- The joint housing on which a robot's suspension arm swings about a fixed pin. 320 a year.
- Datum: the middle plane of the arm, a 20 mm plate with a 52 mm bore; outboard is positive.
- Two bronze bushes run on the 25 mm pin: 32 mm outside, 20 long, each with a 39 mm flange, 3 thick. Two grease grooves run along each bore and on across the flange. The flanges seat at +24 and −27.
- A 38 mm washer on the pin's end reaches to +33.2.
- Inboard, a 35 × 45 × 7 shaft seal runs on the pin's thicker part, from −38 to −31.
- Outboard, a 70 mm cap seats at +39 with a 42 mm spigot and four M4 screws on a 53 mm circle.
- It is greased through an M6 nipple.
- Load: 9 kN across the pin, or 147 N m of tilt. A neighbouring wheel comes within 40 mm of the axis, and a spring beside the arm within 37.
- Mud and water.

One turned sleeve of C45, 77 mm long, takes bushes, seal and cap. The bushes' middles are 31 mm apart, 14 and 17 mm from the arm's plane. So 147 N m of tilt puts 4.7 kN on each, and 9 kN across the pin puts 9 × 17 / 31 = 4.9 kN on the outboard one, or 4,900 / (25 × 20) = 10 MPa, which bronze bears. Both seats are bored in one chucking, so that the bushes line up.

The hub is pressed into the arm from outboard with 0.08 mm of interference, until its 64 mm shoulder meets the plate. Inboard of the arm it is 51.6 mm, to pass the bore. The 32 mm radius stays inside the 37 that the spring leaves and the 40 that the wheel leaves. The nipple stands out some 10 mm further, to 42, so the hub is pressed in with the nipple turned away from that wheel.

Outboard, a 42 mm mouth makes room for the washer and the cap's spigot. The ring round it is 11 mm thick, with the M4 threads in its middle. The nipple's hole opens into this mouth at +30, so grease enters under the cap and works inboard through the bushes.

The part in FreeCAD (millimetres):

```python
"""Pivot hub. Grease goes in under the sealed cap, through the notches and grooves of both bushes in turn, and out under the seal's lip."""

import math
import FreeCAD as App
import Part
from FreeCAD import Vector

PLATE_T = 20
PRESS = 0.08
PIVOT_HUB_D = 52
PIVOT_EYE = 32
PIVOT_CAP_Z = 39
PIVOT_CAP_PCD = 53
BUSH_D = 32
BUSH_IN = -27
BUSH_OUT = 24
PIN_BODY = 35
PIVOT_SEAL, PIVOT_SEAL_Z, NIPPLE_Z = (PIN_BODY, 45, 7), -38, 30
PITCH = {2.5: 0.45, 3: 0.5, 4: 0.7, 5: 0.8, 6: 1, 8: 1.25, 10: 1.5, 16: 1.5, 20: 1.5, 22: 1.5, 32: 1.5}
X = Vector(1, 0, 0)
Z = Vector(0, 0, 1)


def polar(r, degrees):
    return r * math.cos(math.radians(degrees)), r * math.sin(math.radians(degrees))


def circle_of(pcd, count, start=45):
    return [polar(pcd / 2, start + k * 360 / count) for k in range(count)]


def section(*corners):
    """Half the section of a round piece, from corners (diameter, z) or (diameter, z, chamfer)."""
    spots, points = [Vector(c[0] / 2, 0, c[1]) for c in corners], []
    for k, c in enumerate(corners):
        beside = (spots[k - 1], spots[(k + 1) % len(spots)])
        points += [spots[k] + (p - spots[k]).normalize() * c[2] for p in beside] if len(c) > 2 else [spots[k]]
    return Part.Face(Part.makePolygon(points + points[:1]))


def turned(face):
    return Part.makeSolid(face.revolve(Vector(0, 0, 0), Z, 360).Shells[0])


def core_size(size):
    return 6.8 if size == 8 else round(size - PITCH[size], 2)


def tapped(at, way, size, depth, blind=True):
    """A blind thread has two more pitches of core hole under it, and the drill's point."""
    corners = [(0, 0), (size, 0), (size, depth)]
    if blind:
        core, end = core_size(size), depth + 2 * PITCH[size]
        corners += [(core, depth), (core, end), (0, end + 0.3 * core)]
    else:
        corners += [(0, depth)]
    hole = turned(section(*corners))
    hole.Placement = App.Placement(at, App.Rotation(Z, way))
    return hole


PIVOT_HUB_HOLES = [tapped(Vector(x, y, PIVOT_CAP_Z), -Z, 4, 8) for x, y in circle_of(PIVOT_CAP_PCD, 4)]
PIVOT_MOUTH = 42
# starts 1 mm clear of the round outside
NIPPLE_HOLE = tapped(Vector(PIVOT_EYE + 1, 0, NIPPLE_Z), -X, 6, PIVOT_EYE + 1 - PIVOT_MOUTH / 2 + 0.5, False)

half, (_, seat, high) = PLATE_T / 2, PIVOT_SEAL
hub = turned(section(
    (BUSH_D, BUSH_IN, 0.6), (seat - 4, BUSH_IN), (seat - 4, PIVOT_SEAL_Z + high), (seat, PIVOT_SEAL_Z + high),
    (seat, PIVOT_SEAL_Z, 0.6), (PIVOT_HUB_D - 0.4, PIVOT_SEAL_Z, 1),
    (PIVOT_HUB_D - 0.4, -half - 1), (PIVOT_HUB_D + PRESS, -half), (PIVOT_HUB_D + PRESS, half), (2 * PIVOT_EYE, half, 1),
    (2 * PIVOT_EYE, PIVOT_CAP_Z, 0.5), (PIVOT_MOUTH, PIVOT_CAP_Z, 0.5), (PIVOT_MOUTH, BUSH_OUT), (BUSH_D, BUSH_OUT, 0.6)))

result = hub.cut([*PIVOT_HUB_HOLES, NIPPLE_HOLE])
Part.show(result)
```
